- Holds the motor of a robot joint, its rear bearing and the brake's cover. 900 a year.
- Datum: its seat in the joint's housing; plus is rearward. The bore there is Ø120 from 0 to 16.5.
- Stator: Ø114.95, glued in, from 8 to 34, with windings 6 beyond each end. Its Ø6 lead goes rearward at radius 45.
- Rear bearing 35 × 47 × 7 from 41, with a 1 mm spring behind it.
- A Ø65 brake disc turns from 52 on. The brake cover seats at 67, with a Ø98.96 pilot reaching in to 58, three M3 studs and a 3 mm dowel on Ø105.
- In front, a plate bears at −5 with a Ø114.98 pilot. It is centred on the gear and sets this part's centre.
- Twelve M5 screws on Ø132 clamp the stack, and a 3 mm dowel on that circle sets its angle; up to 640 N m passes through.
- A harness passes outside, at radius 60.8 beside the stator and 57.6 at the rear.
- Angles, seen from the rear and anticlockwise from the harness's side (+x): cover studs 60°, 180° and 300°, cover dowel 90°, flange dowel 180°, stator lead 225°, M5 screws every 30° from 15°.

Stator and bearing must share one axis, so both seats are turned in one chucking, from 6061 bar. Aluminium also leads the motor's heat to the housing.

The flange is 5 thick and is clamped with the gear. At 640 N m each screw position passes 640 / (12 × 0.066) = 0.8 kN by friction.

The front plate sets the centre, so the outside is Ø119.88 and floats 0.06 a side in the housing; a tight fit would fight the gear's axis. The wall behind the stator is only 2.25 to 2.44, which the housing's bore and the stator dictate. A 1 mm step stops the stator at 34.

Behind the windings a 10 thick web carries the bearing's seat, with room for the spring and a lip behind it. The seat has a small glue gap, so the bearing can slide until the spring has set its preload.

The rear narrows to Ø112 to let the harness by. Its 6.5 wall takes the M3 threads and the dowel.

CAD program (CadQuery, mm):

```python
"""Large motor casing. z runs rearward; the brief's datum, the seat in the housing, lies at z = -27."""

import math
import cadquery as cq

FLOAT = 0.06
REAM_UNDER = 0.02  # off the diameter of the seats of a brake pin's bush and a cover's dowel, which only their press fit keeps in
RACE_BOND = 0.012
LEAD = 0.5  # lead-in chamfer
PITCH = {1.6: 0.35, 2: 0.4, 2.5: 0.45, 3: 0.5, 4: 0.7, 5: 0.8, 6: 1}
CLEAR = {2: 2.4, 2.5: 2.9, 3: 3.4, 4: 4.5, 5: 5.5, 8: 9}

dowel, dowel_out = (3, 10), 4.5
gear_r = 71
gear_screw, gear_circle = (5, 40), 66
plate, seat, ledge, case_r = -32, -27, -10.5, 60
stator_r, stack = 57.5, (-19, 7)
rear_bearing, rear_at = (35, 47, 7), 14
spring = 1
floor, well_r, wall_r, cover = 24, 49.5, 56, 40
post_circle, post, cover_dowel_d = 52.5, (3, 18), 3
lead_circle, lead_d = 45, 6
GEAR_SCREWS = 12
POST_ANGLE, MOTOR_ANGLE, DOWEL_ANGLE = 60, 225, 90

dowel_in = dowel[1] - dowel_out
flange_out = gear_r - 0.25
rear_top = rear_at + rear_bearing[2]


def polar(r, angle):
    return r * math.cos(math.radians(angle)), r * math.sin(math.radians(angle))


def turned(points):
    """A piece that is only turned, from its half section (radius, z)."""
    return cq.Workplane("XZ").polyline(points).close().revolve(360, (0, 0), (0, 1))


pilot = case_r - FLOAT
casing_outside = [
    (flange_out, plate), (flange_out, seat), (pilot, seat), (pilot, ledge),
    (case_r - 0.25, ledge + 1), (case_r - 0.25, rear_at + 2),
    (wall_r, rear_at + 2 + case_r - 0.25 - wall_r), (wall_r, cover - LEAD), (wall_r - LEAD, cover),
]

# The rear bearing slides in its seat until the wave spring has set the preload, and is bonded there.
race, lip = rear_bearing[1] / 2 + RACE_BOND, rear_bearing[1] / 2 - 2
casing_bore = [
    (stator_r + LEAD, plate), (stator_r, plate + LEAD), (stator_r, stack[1]), (stator_r - 1, stack[1]), (stator_r - 1, rear_at),
    (race + LEAD, rear_at), (race, rear_at + LEAD), (race, rear_top + spring), (lip, rear_top + spring), (lip, floor),
]
casing_well = [(well_r, floor), (well_r, cover - 0.3), (well_r + 0.3, cover)]

casing = turned(casing_outside + (casing_bore + casing_well)[::-1])

# Front holes
flange = seat - plate
gear_holes = (
    cq.Workplane("XY", origin=(0, 0, plate))
    .polarArray(gear_circle, 180 / GEAR_SCREWS, 360, GEAR_SCREWS)
    .circle(CLEAR[gear_screw[0]] / 2)
    .extrude(flange)
)
case_dowel = (
    cq.Workplane("XY", origin=(0, 0, plate))
    .pushPoints([polar(gear_circle, 180)])
    .circle((dowel[0] + 0.1) / 2)
    .extrude(flange)
)
lead_hole = (
    cq.Workplane("XY", origin=(0, 0, rear_at))
    .pushPoints([polar(lead_circle, MOTOR_ANGLE)])
    .circle((lead_d + 0.5) / 2)
    .extrude(floor - rear_at)
)

# Rear holes
m, thread = post[0], 2 * post[0] + 1
d = m - PITCH[m]
depth = thread + 2 * PITCH[m]
tap = turned([(0, -depth - 0.3 * d), (d / 2, -depth), (d / 2, -thread), (m / 2, -thread), (m / 2, 0), (0, 0)]).val()
post_holes = (
    cq.Workplane("XY", origin=(0, 0, cover))
    .polarArray(post_circle, POST_ANGLE, 360, 3)
    .eachpoint(lambda place: tap.moved(place))
)

d = cover_dowel_d - REAM_UNDER
depth = dowel_in + 0.6
cover_dowel = turned([(0, -depth - 0.3 * d), (d / 2, -depth), (d / 2, 0), (0, 0)]).translate((*polar(post_circle, DOWEL_ANGLE), cover))

result = casing.cut(gear_holes).cut(case_dowel).cut(lead_hole).cut(post_holes).cut(cover_dowel)
```
